Four of these end pieces go into every robot, 1,200 a year. Each holds a sealed double-row bearing, 72 mm outside and 27 wide, at the end of a welded link.

The bearing goes in from the outer side. Its other face stands 7 mm from a casting that moves past it. A cap is screwed over the outer side by four M5 on an 85 mm circle. The link's bar is box tube, either 60 × 30 mm in line with the bore, or 50 × 30 mm set 10 mm to one side; its end is 62 mm from the bore's centre. The pull or push is up to 5 kN. The links can't be adjusted, so the bores of a pair must lie within 0.05 mm of their distance.

The welding decides how this is made. Heat would pull a finished bore out of place, so the eye is milled from a block with a rough 60 mm bore, welded to its tube, and only then bored to size together with its partner.

The seat is 71.97 mm, a light press for the bearing, and ends at a 3 mm lip with a 64 mm opening. The lip leaves 4 mm to the casting. Lip and seat make the eye 30 mm thick, flush with the tube.

Round the bearing stands a 12 mm wall, 96 mm across, mainly to hold the M5 threads; 5 kN on its two sides of 12 × 30 mm is a mean pull of 7 MPa. Towards the tube the eye narrows to a neck of 84 mm. That leaves 12 mm for the weld beside the 60 mm tube, and 7 mm beside the offset one.

S235 is strong enough and welds well.

The model, in build123d:

```python
"""Rod eye."""

import math
from typing import NamedTuple
from build123d import *

UP = Vector(0, 0, 1)
PITCH = {3: 0.5, 4: 0.7, 5: 0.8, 6: 1, 8: 1.25, 10: 1.5, 12: 1.75, 16: 2, 20: 2.5}
RING_PRESS = 0.03


def polar(r, angle):
    return r * math.cos(math.radians(angle)), r * math.sin(math.radians(angle))


def ring(d, count, z=0, start=0, at=(0, 0)):
    return [Vector(*at, z) + Vector(*polar(d / 2, start + 360 * k / count)) for k in range(count)]


def both(size):
    return -size, size


class Holes(NamedTuple):
    """Like holes or round seats. They start at spots, on a face that looks along out."""
    spots: list
    out: Vector
    d: float
    depth: float
    kind: str = "drill"  # drill, tap, ream, mill (a recess), seat (a bore that fits) or mouth (only a hole's rim is broken)
    through: bool = False
    head: tuple = ()  # counterbore (d, depth) or countersink (d,)
    lead: float = 0  # lead-in chamfer
    pitch: float = 0  # if not coarse


def tapped(spots, out, d, depth, through=False, pitch=0):
    return Holes(spots, out, d, depth, "tap", through, pitch=pitch)


def seat(spot, out, d, depth, through=False, lead=1):
    return Holes([Vector(spot)], out, d, depth, "seat", through, lead=lead)


def recess(spot, out, d, depth, through=False):
    return Holes([Vector(spot)], out, d, depth, "mill", through)


class Eye(NamedTuple):
    """A link end: sealed double-row bearing on a pin. z runs out from the cast face that carries the pin"""
    bore: float
    od: float
    width: float
    r: float
    gap: float  # to the cast face
    depth: float  # of the pin's seat
    screw_l: float

    @property
    def floor(self):
        return self.gap + EYE_LIP

    @property
    def face(self):
        return self.floor + self.width

    @property
    def screws(self):
        return ring(self.od / 2 + self.r + 1, 4, 0, 45)


EYE_LIP = 3
EYE_NECK = (62, 84)
SMALL_EYE = Eye(35, 72, 27, 48, 4, 26, 90)


def eye_seat(eye, at):
    return [seat((*at, eye.face), UP, eye.od - RING_PRESS, eye.width), recess((*at, eye.floor), UP, eye.od - 8, EYE_LIP, True),
            tapped([p + Vector(*at, eye.face) for p in eye.screws], UP, 5, 11)]


EYE_HOLES = eye_seat(SMALL_EYE, (0, 0))


def belt(nodes):
    """An outline drawn anticlockwise round circles (x, y, r); a negative r is a hollow."""
    runs = []
    for (x0, y0, r0), (x1, y1, r1) in zip(nodes, nodes[1:] + nodes[:1]):
        out = Vector(*polar(1, math.degrees(math.atan2(y1 - y0, x1 - x0) - math.acos((r0 - r1) / math.hypot(x1 - x0, y1 - y0)))))
        runs.append((Vector(x0, y0) + out * r0, Vector(x1, y1) + out * r1))
    with BuildSketch() as outline:
        with BuildLine():
            for (a, b), (c, _) in zip(runs, runs[1:] + runs[:1]):
                Line(a, b)
                TangentArc(b, c, tangent=b - a)
        make_face()
    return outline.sketch


def rounded(corners, r=0):
    corners = list(corners)
    if sum(a[0] * b[1] - a[1] * b[0] for a, b in zip(corners, corners[1:] + corners[:1])) < 0:
        corners.reverse()
    with BuildSketch() as outline:
        Polygon(*corners, align=None)
        if r:
            fillet(outline.vertices(), r)
    return outline.sketch


def prism(outline, z0, z1, taper=0, plane=Plane.XY, edge=0):
    """The outline extruded from z0 to z1 above the plane, with draft and a rounded far edge."""
    with BuildPart() as solid:
        if taper:
            add(plane.offset(z0).location * tapered(outline, z1 - z0, taper, edge))
        else:
            extrude(plane.offset(z0).location * outline, abs(z1 - z0), dir=plane.z_dir * math.copysign(1, z1 - z0))
    return solid.part


def tapered(outline, height, taper, edge):
    with BuildPart() as solid:
        extrude(outline, abs(height), taper=taper)
        if edge:
            fillet(solid.edges().group_by(Axis.Z)[-1], edge)
        if height < 0:
            mirror(about=Plane.XY, mode=Mode.REPLACE)
    return solid.part


def revolved(profile, r=0):
    with BuildPart() as solid:
        with BuildSketch(Plane.XZ) as section:
            add(rounded(profile))
            if r:
                fillet([v for v in section.vertices() if v.X > 0], r)
        revolve(axis=Axis.Z)
    return solid.part


def pilot(holes):
    """Diameter and depth of the drill that goes before a tap or reamer."""
    if holes.kind == "tap":
        pitch = holes.pitch or PITCH[holes.d]
        return round((holes.d - pitch) * 10 + 0.01) / 10, holes.depth + (0 if holes.through else 2 * pitch)
    return (round(holes.d - 0.3, 1), holes.depth + (0 if holes.through else 1)) if holes.kind == "ream" else (holes.d, holes.depth)


def cutters(*groups):
    """What the holes take away."""
    solids = []
    for holes in groups:
        r, (core, depth) = holes.d / 2, pilot(holes)
        mouth = [(r + holes.lead, 0), (r, -holes.lead)] if holes.lead else [(r, 0)]
        if len(holes.head) == 2:
            mouth = [(holes.head[0] / 2, 0), (holes.head[0] / 2, -holes.head[1]), (r, -holes.head[1])]
        elif holes.head:
            mouth = [(holes.head[0] / 2, 0), (r, r - holes.head[0] / 2)]
        floor = [(core / 2, -holes.depth), (core / 2, -depth)] if depth > holes.depth else []
        tool = revolved([(0, 0), *mouth, (r, -holes.depth), *floor, (0, -depth)])
        solids += [Plane(spot, z_dir=holes.out).location * tool for spot in holes.spots]
    return solids


def rod_eye_outline():
    return belt([(0, 0, SMALL_EYE.r), *[(EYE_NECK[0] - 2, y, 2) for y in both(EYE_NECK[1] / 2 - 2)]])


blank = prism(rod_eye_outline(), SMALL_EYE.gap, SMALL_EYE.face)
holes = EYE_HOLES

with BuildPart() as part:
    add(blank)
    for group in holes:
        add(cutters(group), mode=Mode.SUBTRACT)

result = part.part
```
